Housing of a robot's elbow drive, at the end of the lower arm. Datum: the elbow axis (z), with z = 0 in the lower arm's middle plane and x along the arm.
- Lower arm: flange face at x = -106; pilot 100, four M10 at 114 (across) × 110 (along z), 6 mm dowel at y = 62; cables enter through an 86 mm bore.
- Reducer: seat at z = 79, facing +z; pilot 118, flange 145, twelve M6 on 132, one of which also holds the fixed stop block on the reducer's flange.
- Motor: 116 mm across, comes in with the reducer and reaches z = -60; its cable bracket ends at -90.
- The forearm carries stop parts within a 156 mm circle, turning between z = 100 and 117. Its V-ring rubs on the housing's front face, at about 177 mm.
- Rear cap: four M5 on 166 mm.
- Two 10 mm grease pipes at z = 67, at 15° and 255°.
- Stop load: 1.7 kN m about z.
- Wiped daily; 400 a year.

This is a barrel with a square foot, and its mass rides at the end of the arm, so it is A356 in T6. A sand core forms the room, which is wider than the reducer's bore.

The barrel is 180 mm across with 6 mm walls and runs from z = -88 to 116, 1 mm short of the forearm. The front is bored to 160 mm, which clears the stop parts by about 2 mm and leaves a face 10 mm wide for the V-ring. The reducer's 118 mm pilot bore also lets the 116 mm motor through, so the whole drive goes in from the front. The cap is as wide as the barrel, and gives access to the cables behind the motor.

The foot is 146 × 140 mm. At the stop, each of two M10 screws sees 1.7 / (2 × 0.114) = 7.5 kN, against some 22 kN of preload at 45 N m. The reducer's twelve M6 are the weaker joint: at 9.3 N m each clamps with some 7.8 kN, and with a friction of 0.15 they hold 12 × 7.8 × 0.15 × 0.066 = 0.93 kN m, not 1.7. A full hit on the stop can thus turn the reducer. Its screws have 0.3 mm of play, but the grease pipes only 0.1 mm in their holes, so the pipes are struck first and can break. The housing as drawn misses the stop load. Two hardened pins, 8 × 30 mm, must be added on the 132 mm circle at 135° and 315°, in holes reamed through the reducer's flange and 15 mm deep into the seat. They can take the whole load, with 1.7 / (2 × 0.066) = 12.9 kN each, or 12,900 / (8 × 15) = 107 MPa on the aluminium, which yields at some 165 MPa. Until they are in, the pipes and the axis's zero must be checked after such a hit. The foot's M10 threads are 23 mm deep, since they are in aluminium. The pilot takes the position; the dowel's hole is 0.1 mm larger than the dowel, which sets only the angle. A small pad on the barrel carries a zero mark.

The model, in FreeCAD:

```python
"""Elbow housing, for axis 3."""

import math
import FreeCAD as App
import Part
from FreeCAD import Vector

DRAFT = 1.2               # degrees; the flanks of all castings lean by it
SLOPE = math.tan(math.radians(DRAFT))
STOCK = 2.5               # cast on where a bore or seat is machined
ROOT = 5
LEAD_IN = 0.5
PIN_ROOM = 0.1            # in the hole that takes a dowel beside a pilot, or a second pin: these only set the angle, and must go in at the same time
GAP = 1                   # between two links
DOWEL, DOWEL_LONG = 6, 12                           # ISO 2338
METRIC = {5: 0.8, 6: 1.0, 10: 1.5}                  # thread pitches
TAP_DRILL = {5: 4.2, 6: 5, 10: 8.5}


class BARREL:
    r = 90
    wall = 6
    pcd = 166


class ELBOW:
    rear = -88
    end = 116
    recess = 160
    foot = 106
    wide = 146
    deep = 140
    corner = 12
    flange = 14
    pitch = (114, 110)
    screw = 10
    pilot = 100
    dowel = 62


class CAP:
    boss = 22
    boss_long = 22
    screw = 5
    thread = 12


class MARK:               # zero marks
    wide = 38
    slot = 5
    slot_long = 16
    pad = (20, 4)


class REDUCER:
    pilot = 118
    back = 24
    out = 38
    case = (132, 12, 6)


GREASE_PIPES = [(255, -12), (15, -12)]          # these lie between two case screws, and clear of the motor's tie screws


class PIPE:
    hole = 10.2


def polar(r, angle):
    return r * math.cos(math.radians(angle)), r * math.sin(math.radians(angle))


def ring(pcd, count, start=0):
    return [polar(pcd / 2, start + 360 * k / count) for k in range(count)]


def grid(x, y):
    return [(a * x / 2, b * y / 2) for a, b in ((1, 1), (-1, 1), (-1, -1), (1, -1))]


def facing(origin, x_dir, z_dir):
    """The placement at a point, with its own x and z along the given directions."""
    x, z = Vector(*x_dir), Vector(*z_dir)
    return App.Placement(Vector(*origin), App.Rotation(x, z.cross(x), z, "ZXY"))


def level(z):
    return facing((0, 0, z), (1, 0, 0), (0, 0, 1))


def below(z):
    """The plane at z, facing down, with x as it was."""
    return facing((0, 0, z), (1, 0, 0), (0, 0, -1))


def across(x, way=1):
    """The plane square to a link at x, facing along it or back; its own x is the link's y."""
    return facing((x, 0, 0), (0, 1, 0), (way, 0, 0))


def outline(points):
    """A closed face in XY. A corner's third number is the radius of its round."""
    path = []
    for before, point, after in zip(points[-1:] + points[:-1], points, points[1:] + points[:1]):
        corner = Vector(point[0], point[1], 0)
        if len(point) == 2:
            path.append((corner,))
            continue
        a = (Vector(before[0], before[1], 0) - corner).normalize()
        b = (Vector(after[0], after[1], 0) - corner).normalize()
        radius, half = point[2], a.getAngle(b) / 2
        back = radius / math.tan(half)
        middle = corner + (a + b).normalize() * (radius / math.sin(half) - radius)
        path.append((corner + a * back, middle, corner + b * back))
    edges = []
    for before, here in zip(path[-1:] + path[:-1], path):
        edges.append(Part.LineSegment(before[-1], here[0]).toShape())
        if len(here) == 3:
            edges.append(Part.Arc(*here).toShape())
    return Part.Face(Part.Wire(edges))


def turn(points, plane=level(0)):
    """Revolves a half section of (radius, height) about the plane's normal."""
    half = outline(points).rotated(Vector(0, 0, 0), Vector(1, 0, 0), 90)
    return half.revolve(Vector(0, 0, 0), Vector(0, 0, 1), 360).transformed(plane.toMatrix())


def drafted(wide, deep, corner, plane, long):
    """A block with the section of a rounded rectangle that is widest on the parting, its x axis."""
    x, y = wide / 2, deep / 2
    lean = y * SLOPE
    face = outline([(x, 0), (x - lean, y, corner), (lean - x, y, corner), (-x, 0), (lean - x, -y, corner), (x - lean, -y, corner)])
    return face.extrude(Vector(0, 0, long)).transformed(plane.toMatrix())


def holes(plane, points, section):
    return [turn(section, plane * App.Placement(Vector(x, y, 0), App.Rotation())) for x, y in points]


def point_of(d):
    return d / 2 / math.tan(math.radians(59))


def drilled(plane, points, d, deep):
    return holes(plane, points, [(0, 0), (d / 2, 0), (d / 2, -deep), (0, -deep - point_of(d))])


def tapped(plane, points, m, deep):
    core, end = TAP_DRILL[m], deep + 3 * METRIC[m]
    return holes(plane, points, [(0, 0), (m / 2, 0), (m / 2, -deep), (core / 2, -deep), (core / 2, -end), (0, -end - point_of(core))])


def recess(plane, d, deep):
    """A bore with its lead-in."""
    return turn([(0, 1), (d / 2 + LEAD_IN, 1), (d / 2 + LEAD_IN, 0), (d / 2, -LEAD_IN), (d / 2, -deep), (0, -deep)], plane)


def upright(x, way=1):
    """The plane square to a link at x, whose own x is the link's z."""
    return facing((x, 0, 0), (0, 0, 1), (way, 0, 0))


CASE_START = 30
CASE_SCREWS = ring(REDUCER.case[0], REDUCER.case[1], CASE_START)
CAP_SCREWS = ring(BARREL.pcd, 4, 45)
SEAT_Z = ELBOW.end + GAP - REDUCER.out
BARREL_SEAT = level(SEAT_Z)
ELBOW_MARK = facing((0, BARREL.r + MARK.pad[1], ELBOW.end - MARK.pad[0] / 2), (0, 0, 1), (0, 1, 0))


def cap_bosses(plane, long):
    """The four screw bosses that stand in from the wall behind a cap's joint face."""
    return holes(plane, CAP_SCREWS, [(0, 1), (CAP.boss / 2, 1), (CAP.boss / 2 - 1.5, -long, 6), (0, -long)])


def barrel_skin():
    s = ELBOW
    skin = Part.makeCylinder(BARREL.r, s.end - s.rear, Vector(0, 0, s.rear))
    skin = skin.fuse(drafted(s.deep, s.wide, s.corner, upright(-s.foot), s.foot - 20)).removeSplitter()
    root = []
    for edge in skin.Edges:
        at = edge.valueAt((edge.FirstParameter + edge.LastParameter) / 2)
        if abs(math.hypot(at.x, at.y) - BARREL.r) < 0.01 and at.x < 0 and s.rear + 1 < at.z < s.deep / 2 + 1:
            root.append(edge)
    skin = skin.makeFillet(ROOT, root)
    # the zero mark's pad
    high = 2 * MARK.pad[1]
    wires = []
    for z, lean in ((-high, 0), (0, high * SLOPE)):
        corners = grid(MARK.pad[0] - 2 * lean, MARK.wide - 2 * lean)
        wires.append(outline([(x, y, 3 - lean) for x, y in corners]).OuterWire.translated(Vector(0, 0, z)))
    pad = Part.makeLoft(wires, True, True).transformed(ELBOW_MARK.toMatrix())
    return skin.fuse(pad).removeSplitter()


def barrel_room():
    s, inner = ELBOW, BARREL.r - BARREL.wall
    bore, mouth, back = REDUCER.pilot / 2 - STOCK, s.recess / 2 - STOCK, SEAT_Z - REDUCER.back
    room = Part.makeCylinder(inner, s.end - s.rear, Vector(0, 0, s.rear))
    room = room.fuse(drafted(s.deep - 18, s.wide - 18, 44, upright(s.flange - s.foot), s.foot - s.flange - 30))
    room = room.fuse(Part.makeCylinder(s.pilot / 2 - STOCK, 20, Vector(-s.foot, 0, 0), Vector(1, 0, 0))).removeSplitter()
    room = room.cut(turn([(bore, back), (bore, SEAT_Z + STOCK), (mouth, SEAT_Z + STOCK), (mouth, s.end + 1), (BARREL.r, s.end + 1), (BARREL.r, back)]))
    return room.cut(cap_bosses(below(s.rear), CAP.boss_long)).removeSplitter()


def zero_mark(plane, deep):
    r = MARK.slot / 2
    x = MARK.slot_long / 2 - r
    slot = Part.Wire([
        Part.LineSegment(Vector(-x, -r, 0), Vector(x, -r, 0)).toShape(),
        Part.Arc(Vector(x, -r, 0), Vector(x + r, 0, 0), Vector(x, r, 0)).toShape(),
        Part.LineSegment(Vector(x, r, 0), Vector(-x, r, 0)).toShape(),
        Part.Arc(Vector(-x, r, 0), Vector(-x - r, 0, 0), Vector(-x, -r, 0)).toShape(),
    ])
    return Part.Face(slot).extrude(Vector(0, 0, -deep)).transformed(plane.toMatrix())


def pipe_holes():
    deep = BARREL.r - REDUCER.pilot / 2 + 1
    return [Part.makeCylinder(PIPE.hole / 2, deep, Vector(*polar(BARREL.r, angle), SEAT_Z + z), Vector(*polar(-1, angle), 0))
            for angle, z in GREASE_PIPES]


CASE_THREAD = 17           # the depth of the case screws' threads


def flange_thread(s):
    return 2 * s.screw + 3


s, foot = ELBOW, across(-ELBOW.foot, -1)
barrel = barrel_skin().cut(barrel_room()).removeSplitter()
barrel = barrel.cut(recess(level(s.end), s.recess, s.end - SEAT_Z))
barrel = barrel.cut(recess(BARREL_SEAT, REDUCER.pilot, REDUCER.back + 1)).removeSplitter()
barrel = barrel.cut(tapped(BARREL_SEAT, CASE_SCREWS, REDUCER.case[2], CASE_THREAD))
barrel = barrel.cut(tapped(below(s.rear), CAP_SCREWS, CAP.screw, CAP.thread))
barrel = barrel.cut(recess(foot, s.pilot, s.flange + 1))
barrel = barrel.cut(tapped(foot, grid(*s.pitch), s.screw, flange_thread(s)))
barrel = barrel.cut(drilled(foot, [(s.dowel, 0)], DOWEL + PIN_ROOM, DOWEL_LONG / 2 + 1))
mark = ELBOW_MARK * App.Placement(Vector(MARK.slot_long / 2 - 3, 0, 0), App.Rotation())
barrel = barrel.cut(zero_mark(mark, 3))
barrel = barrel.cut(pipe_holes())

result = barrel.removeSplitter()
Part.show(result)
```
